Please design the gripping surface for the palm of a prosthetic hand socket. An artificial thumb presses tools and handles against it with up to 176 N.

It is glued into a recess 0.7 mm deep, about 51 mm wide and 43 mm high, with a free-form outline that we supply. The palm under it is gently curved, and differs a little from wearer to wearer.

A screw comes through it, 29.6 mm from the recess's thumb-side edge and 24 mm above its lower edge. The screw is an M4 button head, 7.6 mm across. It seats on a 6 mm steel boss that ends level with the palm's surface round the recess, and it must stay reachable.

The surface meets sweat, oil, rain and soap. We need 300 a year, and would like one version to fit everybody.

One version for every palm means a part thin enough to bend. The sheet is 0.8 mm thick, so it fills the 0.7 mm recess and stands 0.1 mm proud. It is pressed in nitrile rubber, as oil would swell natural rubber, and one mould serves all wearers.

Grip comes from a grid of square studs at 3.45 mm pitch, 0.45 mm high. They taper to 2 mm at the top, which lets them leave the mould and leaves channels for water and dirt between them. The grid lines up on the screw and leans 9°.

The outline is 0.4 mm smaller than the recess all round, as a seam. An 8 mm hole right through clears the screw's head by 0.2 mm all round. The head tightens on the steel, and glue alone holds the rubber round it.

The hole is that wide because the head has to be sunk. It is 2.2 mm high and the studs end 0.55 mm above the palm, so on a boss level with the palm it would stand 1.65 mm above them, and a handle laid across it would bear on smooth steel. The socket's designer is therefore asked to end the boss 2 mm lower, in an 8 mm pocket that goes 1.3 mm deeper than the recess, and to shorten the screw by 2 mm. The head then lies 0.35 mm below the studs' tops.

The part in CadQuery (millimetres):

```python
"""Grip patch, in its place on the socket's shell, here called the frame.

z is up, the thumb's side is -x and the palm faces -y. The recess's thumb-side edge lies at x = -14.4, and its lower edge at z = 18.
"""

from math import cos, radians, sin
import cadquery as cq

HAND = {  # the frame's outside: at each height, points from the thumb side over the palm and round the back
    0: [(-32.5, -11), (-30, -19.5), (-21, -24), (-8, -24), (5, -23), (19, -25), (33, -23), (39.5, -11), (34, 5), (14, 13), (-9, 13), (-25, 3)],
    12: [(-41, -8), (-38, -19), (-26, -25), (-11, -24), (4, -22), (20, -24), (36, -22), (44.5, -9), (39, 8), (17, 17), (-12, 17), (-34, 7)],
    24: [(-53, -5), (-47.5, -19), (-33, -27), (-14, -25), (3, -21), (21, -23), (36, -21), (47, -8), (41, 9), (18, 19), (-15, 20), (-44, 11)],
    36: [(-60, -3), (-53.5, -19), (-34, -29), (-15, -26), (2, -21), (21, -22), (38, -20), (48, -7), (43, 10), (19, 19.5), (-17, 21.5), (-50, 14)],
    48: [(-63, -1), (-55, -19), (-34, -30), (-16, -26), (1, -20), (22, -20), (40, -18), (52, -5), (45, 11), (20, 21), (-17, 23.5), (-51, 17)],
    60: [(-56, 3), (-51, -14), (-35, -25), (-18, -23), (0, -18), (22, -18), (41, -16), (54, -3), (47, 13), (21, 23), (-16, 27), (-47, 22)],
    72: [(-51, 9), (-44, -5), (-32, -13), (-17, -15), (0, -14), (22, -16), (41, -15), (54, -2), (47, 14), (21, 24), (-14, 31), (-42, 27)],
    84: [(-47, 15), (-40, 4.5), (-29, -2.5), (-16, -6.5), (0, -11), (22, -14), (41, -14), (54, -2), (47, 14), (21, 24), (-13, 33), (-39, 31)],
    96: [(-46, 17), (-38, 7), (-27, 0), (-15, -5), (0, -10), (22, -14), (41, -14), (54, -2), (47, 14), (21, 24), (-13, 33), (-38, 32)],
}  # toward the top the palm falls back to the index knuckle, so that the fully bent thumb passes in front of the hand
PATCH = [(-7, 55.5), (-11, 53), (-13.3, 48), (-14, 40), (-12.6, 33), (-9, 27.7), (-3, 25.5), (6, 24), (15, 21.5), (21.5, 18.7), (25.5, 18.3), (27.3, 20.5), (26.7, 27), (27, 36), (29, 44),
         (32.3, 51.5), (36, 58), (35, 60.3), (31, 60.3), (24, 58.4), (14, 56), (3, 55.4)]
PATCH_SUNK = 0.7
PATCH_PROUD = 0.1
PATCH_BED = 0.01 - PATCH_SUNK  # on its film of glue
GRID_PITCH, GRID_LEAN, STUD_FOOT, STUD_TOP, STUD_HEIGHT = 3.45, 9, 3.3, 2, 0.45
ANCHOR_AT = (15.2, 42)  # x and z of the screw
HEAD_HOLE_D = 8  # clears the screw's head, which is to lie sunk in a pocket that the frame still needs


def polar(r, angle):
    return r * sin(radians(angle)), r * cos(radians(angle))


def step(point, length, angle):
    return point[0] + polar(length, angle)[0], point[1] + polar(length, angle)[1]


def oval(points, grow=0):
    """The points of a smooth closed outline, moved outward by grow."""
    ring = [cq.Vector(*p) for p in points]
    ways = [(ring[(k + 1) % len(ring)] - p).normalized() + (p - ring[k - 1]).normalized() for k, p in enumerate(ring)]
    moved = [p + cq.Vector(w.y, -w.x).normalized() * grow for p, w in zip(ring, ways)]
    return [(p.x, p.y) for p in moved]


def along(points, y0, y1):
    """A front view (x, z), extruded from y0 to y1."""
    return cq.Workplane("XZ", origin=(0, y0, 0)).spline(points, periodic=True, makeWire=True).extrude(y0 - y1)


def hand(grow=0.0):
    """The frame's outside, moved outward by grow."""
    rows, ribs = [[cq.Vector(x, y, z) for x, y in row] for z, row in HAND.items()], []
    for i in range(len(rows[0])):
        points = []
        for k, row in enumerate(rows):
            p = row[i]
            way = (row[(i + 1) % len(row)] - p).normalized() + (p - row[i - 1]).normalized()
            out = way.cross(rows[min(k + 1, len(rows) - 1)][i] - rows[max(k - 1, 0)][i]).normalized()
            points.append(p + cq.Vector(out.x, out.y) * (grow / (1 - out.z**2)))
        ribs.append(cq.Edge.makeSpline(points, parameters=list(HAND)))  # a rib's parameter is its height
    sections = [[rib.positionAt(z, mode="parameter") for rib in ribs[-4:] + ribs[:-4]] for z in range(0, max(HAND) + 1, 6)]
    return cq.Solid.makeLoft(
        [cq.Wire.assembleEdges([cq.Edge.makeSpline(row, periodic=True, parameters=list(range(len(row) + 1)))]) for row in sections]
    )


def on_palm(frame, x, z):
    """The plane that touches the frame's palm side at x and z."""
    skin = max(frame.Faces(), key=lambda f: f.Area())
    chord = cq.Edge.makeLine(cq.Vector(x, -60, z), cq.Vector(x, 60, z)).intersect(frame)
    point = min((v.Center() for v in chord.Vertices()), key=lambda p: p.y)
    normal = skin.normalAt(point)
    row = cq.Vector(cos(radians(GRID_LEAN)), 0, -sin(radians(GRID_LEAN)))
    return cq.Plane(point, row - normal * row.dot(normal), normal)


def palm(frame):
    """What lies behind the palm's surface, round the patch."""
    points = [[on_palm(frame, x, z).origin for z in range(14, 69, 6)] for x in range(-18, 43, 5)]
    return cq.Solid.extrudeLinear(cq.Face.makeSplineApprox(points, tol=0.005, maxDeg=3), cq.Vector(0, 30, 0))


def patch_blank():
    """The patch's face with its grid of studs, solid behind."""
    frame = hand(PATCH_PROUD)
    field, studs, slope = along(oval(PATCH, 0.8), -1, 1).val(), [], (STUD_FOOT - STUD_TOP) / 2
    stud = cq.Solid.makeWedge(
        STUD_FOOT, STUD_HEIGHT + 0.3, STUD_FOOT, slope, slope, slope + STUD_TOP, slope + STUD_TOP
    ).moved(cq.Location(cq.Vector(-STUD_FOOT / 2, STUD_FOOT / 2, -0.3), cq.Vector(1, 0, 0), 90))
    for i in range(-10, 8):
        for j in range(-9, 8):
            x, z = step(step(ANCHOR_AT, i * GRID_PITCH, 90 + GRID_LEAN), j * GRID_PITCH, GRID_LEAN)
            if field.isInside(cq.Vector(x, 0, z)) and (i, j) != (0, 0):
                studs.append(stud.moved(cq.Location(on_palm(frame, x, z))))
    head_hole = cq.Workplane(on_palm(hand(), *ANCHOR_AT)).circle(HEAD_HOLE_D / 2).extrude(3, both=True)
    return (
        cq.Workplane(obj=palm(frame))
        .union(cq.Workplane().newObject(studs))
        .intersect(along(oval(PATCH), -50, -10))
        .cut(head_hole)
    )


patch = patch_blank().cut(cq.Workplane(obj=palm(hand(PATCH_BED))))

result = patch
```
